Design the base that ties a folding carrying handle to the deck of a 40 kg outdoor machine. Two aluminium bosses, 32 mm across, stand on it 50 mm either side of its centre. Each holds a post with an M8 nut that is tightened from below, in a 20 mm recess in the boss's underside. The base lies on the deck and is gripped at both sides in slots 6 mm high; the slots' shoulders are 185 mm apart, and their lips reach in to 80 mm from the centre. M5 screws pass down through lip, base and deck, 85.5 mm either side. An end plate stands 28.2 mm from the line of the screws. Lifting puts 200 N upward on the handle, half on each boss. Yearly need: 800.

The slots ask for a flat piece 6 mm thick, so this is laser cut from 5052-H32 sheet, which welds well to the aluminium bosses. At 184 x 56 mm it has 0.5 mm of play at each shoulder and stops 0.2 mm short of the end plate. It is tumbled before welding and powder coated after.

Two 20 mm holes continue the bosses' recesses through the plate. Nut and socket spanner go in from below, so the posts can be fitted after coating.

The holes also set the weakest section. Each boss lifts with 100 N, 35.5 mm from its screw, which makes 3,550 Nmm. The 36 mm of plate left beside the hole has a section modulus of 216 mm³, so the stress is 16 MPa. That is low even for metal softened by the weld. Two 5.5 mm holes take the M5 screws, and the corners are rounded to 2 mm.

The part in CadQuery (millimetres):

```python
"""Handle plate."""

import cadquery as cq

CLEAR = {3: 3.4, 4: 4.5, 5: 5.5, 6: 6.6, 8: 9.0}
PLATE_T = 6
PLATE_W = 184
DECK_SCREW_X = 85.5
HANDLE_PLATE_L = 56
HANDLE_SPAN = 100
BOSS_POCKET_D = 20

plate = (
    cq.Workplane("XY")
    .rect(PLATE_W, HANDLE_PLATE_L)
    .extrude(PLATE_T)
    .edges("|Z")
    .fillet(2)
    .faces(">Z")
    .workplane(origin=(0, 0, PLATE_T))
    .pushPoints([(-HANDLE_SPAN / 2, 0), (HANDLE_SPAN / 2, 0)])
    .hole(BOSS_POCKET_D)
    .faces(">Z")
    .workplane(origin=(0, 0, PLATE_T))
    .pushPoints([(-DECK_SCREW_X, 0), (DECK_SCREW_X, 0)])
    .hole(CLEAR[5])
)

result = plate
```
